- Covers the front of a contactor's two coil terminals and fills the space behind its upper wire lanes.
- Datum: magnet axis at the housing's front face; x across, z up, depths backward, mm.
- Coil clamp screws: (±16.4, 29.5), heads 5.8 across, 30.7 deep, 27.1 when lifted. Washers 8.4 wide must stay in.
- Housing screw: (5.25, 29.5), head 5.5 across, 29.6 deep. Drivers up to 6 mm reach all three from the front.
- Housing bay: 41.8 between side walls, floor at z 25.4. Ridges on the walls, 40.7 apart, underside at z 28.5, depth 22 to 26.8.
- Lane partitions: x 0 and ±10.5, 1.2 thick, back to depth 18.
- Main wires pass in front of depth 10.
- Coil label block behind: 24.2 wide, from depth 26.8.
- Goes in from above; removable for service.
- 40 °C, 300,000 a year.

Three screws lie deep behind a row of wires, so the guard is a sloping visor with scoops that lead a driver into three 6.3 mm holes. The 5.8 mm heads can enter the holes; the 8.4 mm washers cannot.

Its nose starts 11.4 mm deep, clear of the main wires, and three slits 1.8 mm wide let it straddle the lane partitions.

It drops in from above and snaps under the ridges on the housing's walls. For this a slot frees each side wall from the rear, leaving a leaf 0.7 mm thick. Sloped barbs on the leaves stand 0.35 mm past the ridges, so they spring in and can be drawn out again. That calls for unfilled PA6, in a V0 grade next to live terminals.

It is injection moulded, parted at the rear face. The core hollows the middle and forms the slots for the leaves.

The model, in FreeCAD:

```python
"""Coil guard."""

import math

import FreeCAD as App
import Part
from FreeCAD import Vector

DRAFT = 0.5
WALL = 1.5
PLAY = 0.2
BARB = 0.4
SIDES = (1, -1)
TOP = 37
PITCH = 10.5
LANES = [PITCH * (k - 1.5) for k in range(4)]
PARTITIONS = [PITCH * k for k in (-1, 0, 1)]
UPPER_Z = 29.5
COIL_X = 16.4
PAD = 3.6
ARM_TOP = UPPER_Z + PAD
DECK = 25.4
LANE_BACK = 18
RIDGE_Z = 28.5
GUARD_HOLE = 6.3
VISOR = [(11.4, DECK + 0.25), (14.4, 30.7, 2), (21.3, 34.9, 2), (27.5, 35.5), (27.5, DECK + 0.05)]
VISOR_HALF, SLIT = 20.3, 1.8
LEAF, LEAF_Y = (18.4, VISOR_HALF - 0.7, DECK - 1, 33), 21.5  # the slot that frees a side wall, and its front end
SCOOPS = [(-COIL_X, 19), (LANES[2], 22.3), (COIL_X, 19)]  # x, end wall
HOOD_X, LABEL_X, HOOD_Y, HOOD_Z = 12.5, 12.1, 26.8, 35.2


def rect(u0, u1, v0, v1):
    return [(u0, v0), (u1, v0), (u1, v1), (u0, v1)]


def centred(u, v, wide, high):
    return rect(u - wide / 2, u + wide / 2, v - high / 2, v + high / 2)


def placed(outline, su):
    """An outline flipped by su."""
    return [(su * u, v) for u, v in outline]


def arch(x, foot, centre, r):
    """A round-ended outline that hangs from z = foot, with draft on its flanks."""
    end = centre - r
    return [(x + r + 0.1, foot), (x + r, end, r - 0.1), (x - r, end, r - 0.1), (x - r - 0.1, foot)]


def profile(axis, outline, at, inset=0):
    """The wire of a convex outline (u, v, corner radius) across the axis, moved inwards by inset."""
    points = [Vector(at, p[0], p[1]) if axis == "X" else Vector(p[0], at, p[1]) for p in outline]
    count = len(points)
    corners = []
    for k, p in enumerate(points):
        a = (points[k - 1] - p).normalize()
        b = (points[(k + 1) % count] - p).normalize()
        half = a.getAngle(b) / 2
        corner = p + (a + b) * (inset / math.sin(2 * half))
        r = outline[k][2] - inset if len(outline[k]) > 2 else 0
        t = r / math.tan(half)
        middle = corner + (a + b).normalize() * (r / math.sin(half) - r)
        corners.append((corner + a * t, middle, corner + b * t, r))
    edges = []
    for k, (first, middle, last, r) in enumerate(corners):
        if r:
            edges.append(Part.Arc(first, middle, last).toShape())
        edges.append(Part.LineSegment(last, corners[(k + 1) % count][0]).toShape())
    return Part.Wire(edges)


def prism(axis, outline, start, end, taper=0):
    """Draws an outline at start and extrudes it along the axis to end, narrowing by taper."""
    base = profile(axis, outline, start)
    if taper:
        inset = abs(end - start) * math.tan(math.radians(taper))
        return Part.makeLoft([base, profile(axis, outline, end, inset)], True, True)
    way = Vector(end - start, 0, 0) if axis == "X" else Vector(0, end - start, 0)
    return Part.Face(base).extrude(way)


def rod(x, z, d, start, end, taper):
    """A round rod along y, narrowing by taper."""
    length = end - start
    tip = d / 2 - length * math.tan(math.radians(taper))
    return Part.makeCone(d / 2, tip, length, Vector(x, start, z), Vector(0, 1, 0))


nose, rear, low = VISOR[0][0], VISOR[-1][0], DECK + 1.2
root, crest = VISOR_HALF - PLAY, VISOR_HALF + BARB
barb = [(root, RIDGE_Z + PLAY), (crest, RIDGE_Z - BARB), (crest, RIDGE_Z - 0.7), (root, RIDGE_Z - 2.4)]

part = prism("X", VISOR, -VISOR_HALF - 1, VISOR_HALF + 1)
part = part.common(prism("Y", centred(0, 0, 2 * VISOR_HALF, 3 * TOP), rear, nose, DRAFT))
part = part.cut(prism("Y", centred(0, TOP, 2 * (LABEL_X + PLAY), TOP), rear, HOOD_Y - 0.1))
for x in PARTITIONS:
    part = part.cut(prism("Y", centred(x, TOP, SLIT, TOP), nose, LANE_BACK + 0.1, DRAFT))
for x, wall in SCOOPS:
    part = part.cut(prism("Y", arch(x, TOP, UPPER_Z, GUARD_HOLE / 2 + 0.1), nose, wall, DRAFT))
    part = part.cut(rod(x, UPPER_Z, GUARD_HOLE, wall - 1, rear, DRAFT))

# coring from the rear; springy side walls, whose sloped barbs catch under the housing's ridges
part = part.cut(prism("Y", rect(0.5 - HOOD_X, HOOD_X - 0.5, low, HOOD_Z - WALL), HOOD_Y, SCOOPS[1][1] + WALL))
for x0, x1 in ((0.5 - HOOD_X, SLIT / 2), (PITCH - SLIT / 2, HOOD_X - 0.5)):
    part = part.cut(prism("Y", rect(x0, x1, low, ARM_TOP - 0.7), SCOOPS[1][1] + WALL, LANE_BACK + WALL, DRAFT))
core = [(LANE_BACK + 2, low + 0.1), (nose + 2.4, low + 0.3), (nose + 4, UPPER_Z), (LANE_BACK + 2, ARM_TOP - 1.1)]
part = part.cut(prism("X", core, LANES[1] - 3, LANES[1] + 3))
for s in SIDES:
    part = part.cut(prism("Y", placed(rect(*LEAF), s), rear, LEAF_Y, DRAFT))
    part = part.fuse(prism("Y", placed(barb, s), rear, rear - 3))

result = part.removeSplitter()
Part.show(result)
```
